- A floor duct for cables has side ports for branches. This part closes a port that has no branch, for good.
- Port: 132 mm wide and 46 mm high, corners rounded to 8 mm, in a wall of 1.5 mm galvanised sheet. Its middle is 78 mm above the floor.
- The wall is flat from 48 mm above the floor upward. The lid's skirt laps over it down to 105 mm.
- It must keep chips and coolant splashes off the terminals inside, and leave no hole for fingers.
- Loads: a kick or a broom.
- 120 a year.

Only a flat cover is needed, fitted on the outside of the wall so that the cables inside meet no edge but the port's own, which is brushed round while the wall's sheet is flat. Height is the tight direction: between the bend and the lid's skirt there are 57 mm, and the port takes 46. A plate 52 mm high overlaps by 3 mm above and below, and stays 1 mm clear of the lid.

Lengthwise there is room, so the plate is 150 mm long and overlaps by 9 mm at each end. The welds go there. They leave the long edges open, and coolant that runs off the lid would creep in behind the upper one, so that edge gets a thin bead of sealant after welding, while the lid is off. It is wiped down to less than the 1 mm under the skirt, and sets before the lid goes on, so that the lid neither rests on it nor sticks to it. Corners are rounded to 3 mm so that they do not catch a boot or a cloth.

The sheet is the duct's own: 1.5 mm galvanised DX51D, which welds to the wall without a mismatch in thickness and needs no paint except at the welds. There the heat burns off the zinc: the fumes are drawn off, and the bare spots are brushed clean and coated with zinc-rich paint, inside the duct too. It is laser-cut and has no bends or holes.

The part in CadQuery (millimetres):

```python
"""Port blank. Shuts a port of the duct that has no branch.

The origin is the port's middle, 78 above the floor, on the wall's outer face: x runs along the duct, y is the height, and z points away from the wall.
"""

import cadquery as cq

DUCT_SHEET = 1.5
PORT_D = 46

result = (
    cq.Workplane("XY")
    .box(2 * 75, 2 * (PORT_D / 2 + 3), DUCT_SHEET, centered=(True, True, False))
    .edges("|Z")
    .fillet(3)
)
```
